Floor and backbone of a tracked pool robot. Millimetres: x from the middle (both sides alike), y rearward, z above ground.

- Bushes 20 across, mouths at x 136: (y −178, z 38), (163.2, 38), (110.2, 92.6).
- Rear axle (139.5, 68): shank 12, hexagon collar 16; loaded by up to 260 N.
- Side cover on x 146: (−83.4, 46.9), (31.1, 57.8).
- Shell at x 119: (−150, 66), (−28, 97), (184, 92); 140 N lift each at the rear.
- Motor box on z 66: screws x 68, y 18 and 78; dowels x 74, y 66.
- Battery 166 × 82, y 48, top z 60, from below; screws (94, 18), (94, 78), (0, −3), (0, 99). Its plug, 27 across, rises into the motor box at (45, 48), on the +x side only.
- Brushes 77 across, to x 94, on the first two bush axes.
- Water inlet 140 × 24, y −96, under a basket at z 20, whose floor is hollowed up to z 33 there to take the inlet's collar.
- Drain flaps: screws x 123, y −94 and −50.
- Sun, chlorine; 30,000 yearly.

Nearly everything bolts to this piece, so I make it one moulding: positions then come from one tool and not from assembly. ASA stands the sun and the chlorine.

The floor is 3.5 mm thick. The battery's bay and the two brush bays rise out of it as hollows, which also stiffen it. The bays have a radius of 40, so a brush of 38.5 turns free. Their ends lean by 3 degrees, because the mould's halves shut on each other there.

All bores in a side wall point the same way, so a single slide a side forms bushes, axle seat and cover posts. The axle's hexagon lies in a pocket 3 deep, which stops it turning while its nut is tightened. Two crossed ribs brace that boss against the track's pull.

Six hollow posts carry the shell. Cross ribs 2 thick stand up to z 20 and carry the basket. Three slots on each side let the hull drain.

The part in build123d (millimetres):

```python
"""Chassis."""

import math
from functools import cache
from build123d import *

SIDES = (1, -1)
WALL = 2.5
SHELL_WALL = 3
CHASSIS_WALL = 3.5
DRAFT = 1.0
PIN_DRAFT = 0.6
PILOT_S = 2.3
BOSS_S = 6.2
PILOT_L, CLEAR_L, BOSS_L = 2.8, 3.8, 7.2  # for thread-forming screws ST3.5
SHUT_DRAFT = 3  # of edges beside which the mould's halves shut on each other
CORNER_R = 1.2
THICK_R = 1.8
FRONT_R, REAR_R = 38, 68
WHEELBASE = 317.5
FRONT = (-178, FRONT_R)
REAR = (FRONT[0] + WHEELBASE, REAR_R)
RAKE = math.degrees(math.atan2(REAR_R - FRONT_R, WHEELBASE))
MODULE, RING_TEETH, PINION_TEETH = 1.5, 68, 17
MESH_R = MODULE * (RING_TEETH - PINION_TEETH) / 2
MOTOR_ANGLE = 140  # round the rear axle, from +y
BRUSH_ANGLE = -math.degrees(math.asin((REAR_R - FRONT_R) / MESH_R))
MOTOR = (REAR[0] + MESH_R * math.cos(math.radians(MOTOR_ANGLE)), REAR[1] + MESH_R * math.sin(math.radians(MOTOR_ANGLE)))
REAR_BRUSH = (REAR[0] + MESH_R * math.cos(math.radians(BRUSH_ANGLE)), FRONT_R)
JOURNAL, BUSH_D, BUSH_X = 16, 20, 136  # spindles in the chassis's bushes
AXLE_D = 12
AXLE_X = 141
AXLE_SEAT = 127.3
AXLE_HEX = 16
AXLE_COLLAR = (138, 143)
BAY_X, BAY_Z, BAY_R = 96, 66, 40  # the brushes' bays: half their width, the height at which it holds, and their radius
COVER_POSTS = (95, 210)  # along the line of the axles
POST_X = 146
CHASSIS_X, FLOOR = 131, 15
INTAKE_Y, INTAKE_W, INTAKE_L, MOUTH_R = -96, 140, 24, 5
DRAIN = (107, -72)
BAR_PITCH = 44
BATTERY_Y = 48
BATTERY_W = 166
BATTERY_L = 82
BATTERY_SCREWS = [(s * 94, BATTERY_Y + t * 30) for s in SIDES for t in SIDES] + [(0, BATTERY_Y + t * 51) for t in SIDES]
PLUG = (45, BATTERY_Y)
BOX_FEET = [(s * 68, BATTERY_Y + t * 30) for s in SIDES for t in SIDES]
DOWELS, DOWEL_D, DOWEL_H = [(s * 74, 66) for s in SIDES], 5, 5  # they locate the motor box
GATE_POCKET = (10, 0.8)
SHELL_POSTS = [(s * x, y, z) for s in SIDES for x, y, z in ((119, -150, 66), (119, -28, 97), (119, 184, 92))]
TOWER_X, CHEEK_Y = 121, -203
BULKHEAD_Y, BULKHEAD_Z = -18, 98
BOX_Y = 61
BOX_Z = 66
BASKET_W = 168
BASKET_WALL = 2
BASKET_Z = 20
CHIMNEY_Z = 35
HULL = [
    [(0, -212, 5), (0, -211, 36), (0, -207, 58), (0, -196, 80), (0, -182, 105), (0, -168, 137), (0, -156, 181), (0, -147, 220)],
    [(48, -212, 5), (48, -211, 36), (48, -207, 58), (48, -196, 80), (47, -181, 105), (43, -166, 137), (37, -153, 181), (33, -142, 220)],
    [(90, -214, 5), (90, -213, 36), (90, -208, 59), (89, -193, 79), (86, -173, 105), (77, -152, 138), (68, -136, 181), (60, -126, 220)],
    [(118, -215, 5), (118, -214, 37), (119, -209, 63), (116, -187, 77), (107, -156, 100), (94, -124, 139), (84, -106, 181), (77, -97, 220)],
    [(150, -215, 5), (150, -214, 37), (150, -209, 67), (134, -165, 72), (115, -121, 98), (99, -88, 141), (93, -73, 180), (88, -67, 220)],
    [(200, -191, 5), (195, -171, 41), (164, -120, 83), (128, -100, 84), (118, -69, 107), (105, -49, 143), (102, -41, 182), (97, -38, 220)],
    [(200, -20, 5), (195, -20, 80), (164, -20, 103), (130, -20, 99), (119, -9, 119), (111, -4, 147), (108, -2, 184), (103, 0, 220)],
    [(200, 60, 5), (195, 60, 95), (165, 61, 117), (130, 61, 113), (120, 56, 128), (111, 51, 152), (108, 48, 186), (103, 46, 220)],
    [(200, 181, 5), (195, 166, 90), (165, 136, 133), (132, 126, 129), (119, 113, 140), (109, 104, 162), (105, 98, 190), (101, 92, 220)],
    [(150, 206, 5), (150, 204, 60), (150, 202, 100), (134, 166, 133), (114, 151, 146), (104, 136, 169), (98, 126, 194), (92, 117, 220)],
    [(110, 205, 5), (110, 203, 60), (109, 202, 92), (101, 183, 124), (90, 164, 148), (83, 144, 170), (77, 133, 195), (71, 127, 220)],
    [(56, 204, 5), (56, 202, 60), (55, 201, 88), (52, 187, 118), (48, 172, 147), (45, 156, 173), (41, 145, 197), (38, 136, 220)],
    [(0, 204, 5), (0, 202, 60), (0, 201, 88), (0, 187, 118), (0, 172, 147), (0, 159, 174), (0, 148, 198), (0, 138, 220)],
]


def steps(first, last, count):
    return [first + (last - first) * k / count for k in range(count + 1)]


def lean(height, angle=DRAFT):
    return abs(height) * math.tan(math.radians(angle))


def polar(radius, angle):
    return radius * math.cos(math.radians(angle)), radius * math.sin(math.radians(angle))


def brick(x0, x1, y0, y1, z0, z1):
    return Solid.make_box(abs(x1 - x0), abs(y1 - y0), abs(z1 - z0), Plane((min(x0, x1), min(y0, y1), min(z0, z1))))


def pin(d, z0, z1, at=(0, 0), draft=PIN_DRAFT):
    """A round boss or core pin, d across at z0; it narrows toward z1 by the draft, or widens if that is negative."""
    plane = Plane((at[0], at[1], z0), x_dir=(1, 0, 0), z_dir=(0, 0, z1 - z0))
    if not draft:
        return Solid.make_cylinder(d / 2, abs(z1 - z0), plane)
    return Solid.make_cone(d / 2, d / 2 - lean(z1 - z0, draft), abs(z1 - z0), plane)


def drawn(sketch, z0, z1, draft=DRAFT):
    """The sketch, lying at z0, drawn to z1; it narrows by the draft."""
    face = sketch.face().moved(Pos(0, 0, z0))
    face = face if face.normal_at().Z * (z1 - z0) > 0 else -face
    return Solid.extrude_taper(face, (0, 0, z1 - z0), draft) if draft else Solid.extrude(face, (0, 0, z1 - z0))


def oblong(width, length, radius, at=(0, 0)):
    with BuildSketch() as sketch:
        with Locations(at[:2]):
            RectangleRounded(width, length, radius) if radius > 0 else Rectangle(width, length)
    return sketch.sketch


def pad(width, length, radius, z0, z1, at=(0, 0), draft=DRAFT):
    """A block with round corners, of that size at z0; it narrows toward z1 by the draft, or widens if that is negative."""
    if draft < 0:
        grow = lean(z1 - z0, -draft)
        return pad(width + 2 * grow, length + 2 * grow, radius and radius + grow, z1, z0, at, -draft)
    return drawn(oblong(width, length, radius, at), z0, z1, draft)


def outline(points, radii=0):
    """A polygon with one radius, or one for each corner."""
    with BuildSketch() as sketch:
        turning = sum(a[0] * b[1] - a[1] * b[0] for a, b in zip(points, [*points[1:], points[0]]))
        Polygon(*(points if turning > 0 else points[::-1]), align=None)
        for point, radius in zip(points, radii if isinstance(radii, (list, tuple)) else [radii] * len(points)):
            if radius:
                fillet(sketch.vertices().sort_by_distance((*point, 0))[0], radius)
    return sketch.sketch


def across(sketch, x0, x1):
    """A sketch in (y, z), drawn from x0 to x1."""
    return Solid.extrude(sketch.face().moved(Plane.YZ.offset(x0).location), (x1 - x0, 0, 0))


def creases(solid, inside=True):
    """The sharp inside corners of a solid, or its sharp outside edges."""
    met, found = {}, ShapeList()
    for face in solid.faces():
        for edge in face.edges():
            normal = face.normal_at(edge @ 0.5)
            if edge in met and normal.cross(met[edge]).dot(edge % 0.5) * (-1 if inside else 1) > 0.5:
                found.append(edge)
            met[edge] = normal
    return found


def rounded_end(solid, radius, end):
    """The solid with the rim of its lowest (0) or highest (-1) face rounded."""
    return solid.fillet(radius, solid.faces().sort_by(Axis.Z)[end].outer_wire().edges())


def side(s, x=0, at=(0, 0), turn=0):
    """A place on the left (1) or right (-1): z points outward from x at (y, z), and x is turned from +y toward +z."""
    return Plane((s * x, *at), x_dir=(0, *polar(1, turn)), z_dir=(s, 0, 0)).location


def both(*solids):
    return [*solids, *(solid.mirror(Plane.YZ) for solid in solids)]


def hexagon(flats):
    with BuildSketch() as sketch:
        RegularPolygon(flats / 2, 6, major_radius=False)
    return sketch.sketch


def mirrored(point):
    return -point[0], point[1], point[2]


def on_spline(points, t):
    """The point at t on the cubic B-spline of these control points, which is mirrored where it ends on x = 0."""
    ends = [mirrored(q) if abs(p[0]) < 1e-9 < abs(q[0]) else [2 * i - j for i, j in zip(p, q)] for p, q in (points[:2], points[:-3:-1])]
    k = min(max(math.floor(t), 0), len(points) - 2)
    f = t - k
    weights = ((1 - f) ** 3, 3 * f ** 3 - 6 * f * f + 4, 1 + 3 * f + 3 * f * f - 3 * f ** 3, f ** 3)
    return [sum(w * p[i] for w, p in zip(weights, [ends[0], *points, ends[1]][k:k + 4])) / 6 for i in range(3)]


def on_cage(cage, u, v, wall=0.0):
    """The point (u, v) of a cage's skin, or wall behind it."""
    step = 1e-5
    lines = [[on_spline(row, v + dv) for row in cage] for dv in (0, step, -step)]
    point, ahead, behind = (Vector(on_spline(lines[0], u + du)) for du in (0, step, -step))
    normal = ((ahead - behind) / step).cross((Vector(on_spline(lines[1], u)) - Vector(on_spline(lines[2], u))) / step).normalized()
    return point + normal * wall


def flipped(points):
    return [Vector(-p.X, p.Y, p.Z) for p in points]


def curve(points, tangents=None):
    return Edge.make_spline(points, tangents, parameters=list(range(len(points))), scale=False)


@cache
def hull_skin(wall=0.0):
    """The body from the floor to above the deck, wall inside its skin; it runs out past the tracks."""
    rings, levels = [], steps(0, len(HULL[0]) - 1, 21)
    for v in levels:
        half = [on_cage(HULL, u, v, -wall) for u in steps(0, len(HULL) - 1, 36)]
        if v in (levels[0], levels[-1]):
            half = [Vector(p.X, p.Y, HULL[0][round(v)][2]) for p in half]
        ways = [Vector(half[1].X, 0, 0), Vector(-half[-2].X, 0, 0)]
        rings.append(Wire([curve(half, ways), curve(flipped(half[::-1]), ways[::-1])]))
    return Solid.make_loft(rings)


OUTWARD = side(1)


def bay_end(z):
    """Half the width of the brushes' bays at that height."""
    return BAY_X + (BAY_Z - z) * math.tan(math.radians(SHUT_DRAFT))


def keel(inset):
    """The chassis from the side, inset from its underside; the ends run out past the shell."""
    floor = FLOOR + inset
    with BuildSketch() as sketch:
        with BuildLine():
            ThreePointArc((-216 + inset, 30 + inset), (-206 + inset / 2, 19 + inset), (-195, floor))
            Line((-195, floor), (171, floor))
            ThreePointArc((171, floor), (192 - 0.8 * inset, 31 + 0.6 * inset), (207 - inset, 58 + inset / 3))
            Polyline((207 - inset, 58 + inset / 3), (207 - inset, 160 + inset), (-216 + inset, 160 + inset), (-216 + inset, 30 + inset))
        make_face()
    return sketch.sketch


def brush_bays(wall):
    """The rooms of the two brushes, grown by wall."""
    bays, r = [], BAY_R + wall
    for (y, z), way in ((FRONT, 1), (REAR_BRUSH, -1)):
        profile = outline([(y - way * 60, 0), (y + way * (r + 1), 0), (y + way * (r - 0.4), z + r), (y - way * 60, z + r)], [0, 0, r, 0])
        bay = across(profile, -110, 110).intersect(pad(2 * (bay_end(0) + wall), 600, 0, 0, 90, draft=SHUT_DRAFT))[0]
        bays.append(bay.fillet(THICK_R + wall, bay.edges().filter_by(GeomType.ELLIPSE)))
    return bays


def battery_bay(wall):
    bay = pad(BATTERY_W + 4 + 2 * wall, BATTERY_L + 4 + 2 * wall, 10 + wall, FLOOR - 1, BOX_Z - WALL + wall, (0, BATTERY_Y))
    return rounded_end(bay, CORNER_R + wall, -1)


def drain_screws():
    return [(s * (DRAIN[0] + 16), DRAIN[1] + t * BAR_PITCH / 2) for s in SIDES for t in SIDES]


def intake():
    """The slot in the floor; its mouth is rounded, so that the stream fills it."""
    slot = pad(INTAKE_W + 1, INTAKE_L + 1, 4, 5, CHIMNEY_Z - BASKET_WALL, (0, INTAKE_Y))
    slot = slot.fuse(pad(INTAKE_W + 3 * MOUTH_R, INTAKE_L + 3 * MOUTH_R, 0, 5, FLOOR, (0, INTAKE_Y), 0))
    return slot.fillet(MOUTH_R, creases(slot))


def chassis_underside():
    """What the lower half of the mould forms in the chassis."""
    cuts = [*brush_bays(0), battery_bay(0), intake()]
    for x, y, z in SHELL_POSTS:
        cuts += [pad(11, 9, 3, z - WALL, FLOOR - 1, (math.copysign(TOWER_X, x), y), -PIN_DRAFT), pin(CLEAR_L, z - 3, z, (x, y), 0)]
    cuts += [pin(PILOT_L, FLOOR, FLOOR + 12.5, at) for at in BATTERY_SCREWS] + [pin(PILOT_S, FLOOR, FLOOR + 10, at) for at in drain_screws()]
    cuts += [pin(CLEAR_L, 60, BOX_Z, at, 0) for at in BOX_FEET] + [pin(32, 60, BOX_Z, PLUG, 0)]
    cuts += [pad(18, 15, 2, FLOOR, FLOOR + CHASSIS_WALL, (s * (DRAIN[0] - 3), DRAIN[1] + 18 * k), 0) for s in SIDES for k in (-1, 0, 1)]
    return cuts


def cover_posts():
    return [(FRONT[0] + polar(distance, RAKE)[0], FRONT[1] + polar(distance, RAKE)[1]) for distance in COVER_POSTS]


def chassis_bores():
    """What the left slide forms through the chassis's walls."""
    bores = [pin(BUSH_D, BUSH_X, 126, at) for at in (FRONT, REAR_BRUSH, MOTOR)] + [pin(JOURNAL + 0.8, 126, BAY_X - 2, at) for at in (FRONT, REAR_BRUSH)]
    bores += [pin(AXLE_D + 0.4, AXLE_COLLAR[0], 126, REAR), drawn(hexagon(AXLE_HEX + 0.3), AXLE_X, AXLE_COLLAR[0]).moved(Pos(*REAR, 0))]
    bores += [pin(PILOT_L, POST_X, CHASSIS_X, at) for at in cover_posts()]
    return [bore.moved(OUTWARD) for bore in bores]


@cache
def make_chassis():
    with BuildPart() as chassis:
        add(across(keel(0), -CHASSIS_X, CHASSIS_X))
        room = across(keel(CHASSIS_WALL), -140, 140).intersect(pad(2 * CHASSIS_X - 8, 600, 0, FLOOR, 170, draft=-PIN_DRAFT))[0]
        add(room.cut(*brush_bays(CHASSIS_WALL), battery_bay(WALL)), mode=Mode.SUBTRACT)
        # intake collar, and the wall behind the basket
        add([pad(INTAKE_W + 5.6, INTAKE_L + 5.6, 6.3, FLOOR, CHIMNEY_Z - BASKET_WALL, (0, INTAKE_Y)),
             pad(BASKET_W + 12, 1.8, 0, BULKHEAD_Z, FLOOR + 1, (0, BULKHEAD_Y), -PIN_DRAFT)])
        fillet(creases(chassis.part).filter_by_position(Axis.Y, CHEEK_Y, 200), CORNER_R)
        # walls behind two notches in the shell's front keep unfiltered water out
        add([pad(CHASSIS_X - BAY_X - 4, 2, 0, 70, FLOOR + 5, (s * (CHASSIS_X + BAY_X) / 2, CHEEK_Y), -PIN_DRAFT) for s in SIDES])
        add(hull_skin(SHELL_WALL + 0.3), mode=Mode.INTERSECT)
        fillet(creases(chassis.part).filter_by_position(Axis.Y, CHEEK_Y, CHEEK_Y + 3).filter_by(lambda edge: edge.length > 20), CORNER_R)
        # posts under the shell, and screw bosses in the floor
        for x, y, z in SHELL_POSTS:
            add(pad(17, 14, 5, z, FLOOR, (math.copysign(TOWER_X, x), y), -PIN_DRAFT).intersect(across(keel(1), -140, 140)))
        add([pin(BOSS_L, FLOOR + 14.5, FLOOR + 1, at, -DRAFT) for at in BATTERY_SCREWS] + [pin(BOSS_S, FLOOR + 12, FLOOR + 1, at, -DRAFT) for at in drain_screws()])
        # ribs stiffen the floor and carry the basket
        add([pad(2 * CHASSIS_X - 4, 2, 0, FLOOR + 1, BASKET_Z, (0, y)) for y in (-122, -37)])
        add([pad(1.6, BATTERY_L + 13, 0, BOX_Z - 4, FLOOR + 1, (x, BATTERY_Y), -PIN_DRAFT) for x in (-54, -18, 18, 54)])
        # seats of the axles' washers, and the dowels of the motor box
        add(both(brick(AXLE_SEAT, CHASSIS_X - 1, REAR[0] - 13, REAR[0] + 13, 50, REAR[1] + 13)))
        add([solid for at in DOWELS for solid in (pin(DOWEL_D, BOX_Z, BOX_Z + DOWEL_H - 1, at), pin(DOWEL_D - 0.1, BOX_Z + DOWEL_H - 1, BOX_Z + DOWEL_H, at, 30))])
        # a pocket clears the stub of the box's sprue
        add(pin(GATE_POCKET[0], BOX_Z, BOX_Z - GATE_POCKET[1], (0, BOX_Y), 30), mode=Mode.SUBTRACT)
        # ribs of the wall behind the basket
        add([pad(1.1, 6, 0, BULKHEAD_Z - 4, FLOOR + 1, (x, BULKHEAD_Y - 3.3), -PIN_DRAFT) for x in (-74, -37, 0, 37, 74)])
        # bosses on the side walls: bushes, stub axle and side cover
        bosses = [pin(BUSH_D + 5.4, BUSH_X, CHASSIS_X, at, -DRAFT) for at in (FRONT, REAR_BRUSH, MOTOR)] + [pin(AXLE_HEX + 6, AXLE_X, CHASSIS_X, REAR, -DRAFT)]
        bosses += [pin(BOSS_L, POST_X, CHASSIS_X, at, -DRAFT) for at in cover_posts()]
        bosses += [pad(2.2, 40, 0, CHASSIS_X, AXLE_X - 3.5).moved(Pos(*REAR, 0) * Rot(0, 0, angle)) for angle in (0, 90)]
        add(both(*[boss.moved(OUTWARD) for boss in bosses]))
        add([*chassis_underside(), *both(*chassis_bores())], mode=Mode.SUBTRACT)
    return chassis.part


result = make_chassis()
```
